Between the front and rear wheels of a 30 kg sewer crawler sits a smaller driven pair that should touch only when the crawler straddles a step or a displaced joint, and this is the tyre for it, 120 a year. Its hub has a seat 62 mm across and 32 mm wide between two lips of 67 mm, and nothing but the tyre's own grip holds it there. The axle runs 58 mm above a flat floor, which the tyre must clear by at least 10 mm, with 116 mm wheels on axles 114.3 mm ahead and behind; on a step it carries about 150 N, on wet, greasy pipe.

The floor sets the diameter. With the axle at 58 mm and 10 mm to stay clear, the tyre may be 96 mm across; I take 90, which grows to about 91.4 when stretched onto the hub, and then clears the floor by 12.3 mm and the neighbouring wheels by 10.6.

It is moulded in nitrile, which stands fat and oil. The bore is 60 mm for a 62 mm seat, so the rubber is stretched about 3% and grips. It fills the 32 mm between the lips, which keep it from walking off sideways. The 15 mm of solid rubber needs no air and can't be punctured.

A step's edge lies across the tyre, so the tread needs edges across it as well as around it. Four grooves, 1.6 mm wide and deep, leave five ribs. Each rib has 40 V-shaped cuts 1.2 mm deep, staggered from rib to rib; on the two outer ribs they fade out down the rounded shoulder. The shoulders are rounded by 6 mm to ride up on a displaced joint. These undercuts need a segmented mould.

CAD program (CadQuery, mm):

```python
"""Middle tyre."""

import cadquery as cq

TYRE_STRETCH = 2
MIDDLE_D = 90
MIDDLE_W = 32
MIDDLE_SEAT = 62
RIBS, SIPES = 5, 40


def groove(root, rim, z, width):
    """A square groove between two diameters, centred on z."""
    return cq.Workplane("XY", origin=(0, 0, z - width / 2)).circle(rim / 2).circle(root / 2).extrude(width)


half, depth, rib = MIDDLE_W / 2, 1.6, (MIDDLE_W - 2) / RIBS
tyre = (
    cq.Workplane("XY", origin=(0, 0, -half))
    .circle(MIDDLE_D / 2)
    .circle((MIDDLE_SEAT - TYRE_STRETCH) / 2)
    .extrude(MIDDLE_W)
)
tyre = tyre.faces("|Z").edges(cq.selectors.RadiusNthSelector(1)).fillet(6)
tyre = tyre.faces("|Z").edges(cq.selectors.RadiusNthSelector(0)).fillet(0.5)

for k in range(1, RIBS):
    tyre = tyre.cut(groove(MIDDLE_D - 2 * depth, MIDDLE_D + 1, (k - RIBS / 2) * rib, 1.6))

sipe = (
    cq.Workplane("XY")
    .polyline([(0, -0.2), (depth, -1.4), (depth, 1.4), (0, 0.2)])  # veed
    .close()
    .extrude(rib)
    .val()
)
for row in range(RIBS):
    sipes = (
        cq.Workplane("XY", origin=(0, 0, (row - RIBS / 2) * rib))
        .polarArray(MIDDLE_D / 2 - 1.2, row % 2 * 180 / SIPES, 360, SIPES)
        .eachpoint(lambda loc: sipe.moved(loc))
    )
    tyre = tyre.cut(sipes)

result = tyre
```
